This closes the gear side of the drive that rolls a robot thumb (0.7 N m), and carries its shafts' upper ends. Origin on the output axis, z out of the case, mm.

The case has its face at z = 6.25 and spans x -8 to 27, y ±9.8, with 5 mm corners at -8. It has M1.6 threads at (-4.5, ±7.2), M2 at (24.65, ±7.4), and 2 mm dowels at (9.5, -7.6) and (24.9, -4.2), 1.75 proud.

The output's 10 × 2.5 bearing ends at z = 9.1, and an 8 mm boss passes out above it. Bushes of 3 mm outside diameter start at z = 7.8 at (7.09, 2.87), and at 9.2 at (13.83, 3.28) and (20.17, 1.46); they are 2, 1.5 and 1.5 long. The last two shafts carry wheels of radius 5.5 up to z = 7.7 and 5.4 up to 9.0. The motor's pinion, radius 1.44, reaches 9.1 at (16.65, -3.76).

A stop plate covers the outside from z = 11, and from 10.25 beyond x = 22.3. The last two shafts reach up to z = 11.2, into 3 mm recesses 0.7 deep in that plate.

The plate is a gear cover and a bearing housing in one, so the seats must be true to the dowels. I mill it from 6061-T6 and cut bearing seat, bush seats and dowel holes from the same side.

The bearing sits in a 10 mm bore against a lip with an 8.8 mm opening, which the boss passes. The wheels get stepped pockets, 0.25 mm larger in radius than their teeth. The two outer bush seats come out through the 11 mm face, and the stop plate closes them.

A skirt reaches 1.75 mm down over the case's nose and sides, with 0.05 mm of play. That makes the plate 22 mm wide, with skirt walls of 1.15 mm at the sides and 1.25 mm at the nose. The M1.6 heads are sunk 1.7 mm, just below the face, so the stop plate lies flat. The tail is stepped down to 10.25 for that plate's foot, and the M2 screws only pass through.

The part in CadQuery (millimetres):

```python
"""Thumb end plate."""

import math
import cadquery as cq

LONG_LINK = 54
M1_6_CLEAR, M1_6_RECESS = 1.8, 3.3
M2_CLEAR = 2.2
LEAD_IN = 0.3
GAP = 0.05
REAM_ROOM = 0.7  # a blind reamed hole is so much deeper than what it holds
NOSE = 8
TAIL = LONG_LINK / 2
THICK = 19.6
NOSE_R = 5
SEAM = 6.25
STEP = 10.25
FACE = 11
FOOT = 4.7
PAD_END = TAIL - FOOT
SCREW_Y, SCREW_IN = 7.4, FOOT / 2
TAIL_SCREWS = [(TAIL - SCREW_IN, side * SCREW_Y) for side in (1, -1)]
NOSE_SCREWS = [(-4.5, side * 7.2) for side in (1, -1)]
NOSE_SEAT = 9.3
DOWELS = [(9.5, -7.6), (24.9, -4.2)]
DOWEL_DEPTH = 2.8
DOWEL_SLIP = 2.02  # covers and seats lift off their dowels by hand
STAGES = [(41, 10, 22), (36, 9, 3.5), (36, 8, -16), (35, 7, -124)]  # teeth, leaves, heading
MODULE = 0.3
CENTRES = [(0, 0)]
for teeth, leaves, heading in STAGES:
    x, y = CENTRES[-1]
    span = MODULE * (teeth + leaves) / 2
    angle = math.radians(heading)
    CENTRES.append((x + span * math.cos(angle), y + span * math.sin(angle)))
OUTPUT, THIRD, SECOND, FIRST, MOTOR = CENTRES
LOW_ROOF, HIGH_ROOF = 7.8, 9.2
BUSHES = [(2, LOW_ROOF), (1.5, HIGH_ROOF), (1.5, HIGH_ROOF)]  # length, mouth
BUSH_D = 3
BEARING_OUTSIDE, BEARING_OUTER_LAND = 10, 8.8
MAIN_END = 9.1
END_PLATE_WIDE, END_PLATE_NOSE, END_PLATE_SKIRT = 22, 9.3, 4.5


def strip(x0, x1, z0, z1, wide=THICK):
    return cq.Workplane("XY", origin=(x0, 0, z0)).box(x1 - x0, wide, z1 - z0, centered=(False, True, False))


def holes(body, centres, d, mouth, end, lead_in=0):
    """Holes from z = mouth to z = end, with a chamfer at the mouth."""
    places = cq.Workplane("XY", origin=(0, 0, mouth)).pushPoints(centres)
    body = body.cut(places.circle(d / 2).extrude(end - mouth))
    if lead_in:
        inward = cq.Vector(0, 0, math.copysign(1, end - mouth))
        cone = cq.Solid.makeCone(d / 2 + lead_in, d / 2, lead_in, dir=inward)
        body = body.cut(places.eachpoint(lambda loc: cone.moved(loc), True))
    return body


def discs(body, circles, z0, z1):
    """Round pockets that run into each other."""
    for centre, radius in circles:
        body = holes(body, [centre], 2 * radius, z0, z1)
    return body


def screw_holes(body, centres, clear, recess, mouth, seat, end):
    """Counterbored clearance holes; the heads bear at z = seat."""
    body = holes(body, centres, clear, mouth, end)
    return holes(body, centres, recess, mouth, seat)


def gear_room(body):
    """The inside of a gear cover"""
    body = discs(body, [(THIRD, 1.9), (SECOND, 5.75), (FIRST, 5.65), (MOTOR, 3.5)], SEAM, LOW_ROOF)
    body = discs(body, [(SECOND, 2.2), (FIRST, 5.65), (MOTOR, 2.2)], SEAM, HIGH_ROOF)
    body = body.cut(
        strip(0, 3, SEAM, LOW_ROOF, wide=3.8)
        .rotate((0, 0, 0), (0, 0, 1), STAGES[1][2])
        .translate((*THIRD, 0))
    )
    body = holes(body, [OUTPUT], BEARING_OUTSIDE, SEAM, MAIN_END, LEAD_IN)
    body = holes(body, [OUTPUT], BEARING_OUTER_LAND, MAIN_END, FACE)
    for centre, (length, mouth) in zip(CENTRES[1:], BUSHES):
        body = holes(body, [centre], BUSH_D, mouth, mouth + length + REAM_ROOM, LEAD_IN)
    return holes(body, DOWELS, DOWEL_SLIP, SEAM, SEAM + DOWEL_DEPTH, LEAD_IN)


cover = (
    strip(-END_PLATE_NOSE, TAIL, END_PLATE_SKIRT, STEP, wide=END_PLATE_WIDE)
    .union(strip(-END_PLATE_NOSE, PAD_END, STEP, FACE, wide=END_PLATE_WIDE))
    .cut(
        strip(-NOSE - GAP, TAIL, END_PLATE_SKIRT, SEAM, wide=THICK + 2 * GAP)
        .edges("|Z and <X")
        .fillet(NOSE_R)
    )
)
cover = gear_room(cover)
cover = screw_holes(cover, NOSE_SCREWS, M1_6_CLEAR, M1_6_RECESS, FACE, NOSE_SEAT, SEAM)
cover = holes(cover, TAIL_SCREWS, M2_CLEAR, STEP, SEAM)

result = cover
```
